Design the piece that joins a camera dome to the front of a pressure tube, for 60 bar of sea water. All distances run from the tube's end face.
- Tube: 130 mm outside. Its bore is 121 mm for 8.3 mm, tapers to 119 mm at 11.1 mm, and stays 119 to 30 mm. Four 3.4 mm radial holes lie 4.5 mm in, at 54 and 126 degrees either side of the top. Their M3 screws, on serrated washers, also earth this piece to the tube, as the vehicle runs on 400 V.
- Dome: acrylic, inner radius 52 mm, with a flat rim of 133 mm diameter. It needs a face seal.
- Clamping ring: 164 mm outside, pressed on by nine M4 screws on a 144 mm circle, the first at the top. They reach 8.5 mm beyond the ring's back.
- Camera mount: four lugs, 104.4 mm across, centre themselves inside this piece 14 to 20 mm behind the tube's end.
- The camera looks out through the middle.
- 20 a year.

Two seals meet here: a radial pair in the tube and a face ring under the dome. The piece is turned from hollow 6061-T6 bar, face groove included, then drilled, tapped and anodised. The M3 holes are plugged in the bath, since their threads must stay bare to earth the piece; paste on the screws guards them against corrosion.

- The 118.85 mm spigot is 28 mm long and carries two O-ring grooves, 4.8 mm wide, behind the tube's lead-in.
- The shoulder rests on the tube's end and passes on the sea's push, 6 MPa x π/4 x 119² = 67 kN.
- The dome's groove runs from 114 to 122 mm, wholly under the rim. At 2.3 mm deep it squeezes a 3 mm cord by 23%.
- The plate is 12 mm thick, so the M4 screws have 8.5 mm of thread. Their holes lie outside the seal and may go through.
- The M3 holes must stay blind, or water would pass the seals. The bore is 105 mm for the lugs but narrows to 100 mm beside these holes, which leaves 3.1 mm of metal behind them.

The part in CadQuery (millimetres):

```python
"""Front flange. z = 0 is the tube's end face, +z runs toward the dome, and +x is the top."""

import math
import cadquery as cq

TAP_DRILL = {2: 1.6, 2.5: 2.05, 3: 2.5, 4: 3.3, 5: 4.2, 8: 6.8, 10: 8.5, 14: 12}
EDGE = 0.5  # lead-in chamfers
COATED_FIT = 0.15  # play of a wet fit, of which the hard anodising takes up 0.08
TUBE_D = 130
SEAT_D = 119
MOUTH_D = 121
SPIGOT_D, SPIGOT_L, SPIGOT_STEP_D, SPIGOT_STEP_L = SEAT_D - COATED_FIT, 28, MOUTH_D - 0.2, 8
GROOVE_D = 113.5
GROOVE_W = 4.8
GROOVES = (12, 19.5)
HULL_SCREW_AT, HULL_SCREW_ANGLES, HULL_SCREW_TAP = 4.5, (54, 126, 234, 306), (6.3, 7.3)
FLANGE_D, FLANGE_T, FLANGE_BORE = 164, 12, 100
DOME_SEAL_D = 114
DOME_GROOVE_W = 4
DOME_GROOVE_H = 2.3
DOME_PCD = 144
DOME_SCREWS = 9
CAP_BORE = 105


def polar(radius, angle):
    return radius * math.cos(math.radians(angle)), radius * math.sin(math.radians(angle))


def radial(radius, angle, z):
    """A place on a round piece that looks away from its axis."""
    return cq.Plane(origin=(*polar(radius, angle), z), xDir=(0, 0, 1), normal=(*polar(1, angle), 0))


def turned(points):
    """A round piece, from the (diameter, z) points of its section."""
    return cq.Workplane("XZ").polyline([(d / 2, z) for d, z in points]).close().revolve(360, (0, 0), (0, 1))


def sink(body, place, d, depth):
    """A flat-bottomed hole, down from the place."""
    return body.cut(cq.Workplane(place).circle(d / 2).extrude(-depth))


def tapped(body, place, d, thread, drilled):
    return sink(sink(body, place, d, thread), place, TAP_DRILL[d], drilled)


def groove(outer, inner, z, width):
    """A ring-shaped cut from z upward."""
    return turned([(inner, z), (outer, z), (outer, z + width), (inner, z + width)])


SPIGOT = [(SPIGOT_D - 1, -SPIGOT_L), (SPIGOT_D, 1.5 - SPIGOT_L), (SPIGOT_D, -SPIGOT_STEP_L), (SPIGOT_STEP_D, 1 - SPIGOT_STEP_L), (SPIGOT_STEP_D, 0)]
SPIGOT_GROOVES = [(GROOVE_D, -at - GROOVE_W, GROOVE_W) for at in GROOVES]
FLANGE_SCREWS = [radial(SPIGOT_STEP_D / 2, a, -HULL_SCREW_AT) for a in HULL_SCREW_ANGLES]
DOME_HOLES = [polar(DOME_PCD / 2, k * 360 / DOME_SCREWS) for k in range(DOME_SCREWS)]
FLANGE_OUT = [*SPIGOT, (FLANGE_D - 1, 0), (FLANGE_D, EDGE), (FLANGE_D, FLANGE_T - EDGE), (FLANGE_D - 1, FLANGE_T)]
FLANGE_IN = [(CAP_BORE + 1, -SPIGOT_L), (CAP_BORE, EDGE - SPIGOT_L), (CAP_BORE, -SPIGOT_STEP_L - 2.5), (FLANGE_BORE, -SPIGOT_STEP_L), (FLANGE_BORE, FLANGE_T - EDGE), (FLANGE_BORE + 1, FLANGE_T)]

flange = turned(FLANGE_OUT + FLANGE_IN[::-1])
for d, z, width in SPIGOT_GROOVES:
    flange = flange.cut(groove(TUBE_D, d, z, width))
flange = flange.cut(groove(DOME_SEAL_D + 2 * DOME_GROOVE_W, DOME_SEAL_D, FLANGE_T - DOME_GROOVE_H, DOME_GROOVE_H))
flange = flange.cut(cq.Workplane("XY").pushPoints(DOME_HOLES).circle(4 / 2).extrude(FLANGE_T))  # M4
for place in FLANGE_SCREWS:
    flange = tapped(flange, place, 3, *HULL_SCREW_TAP)

result = flange
```
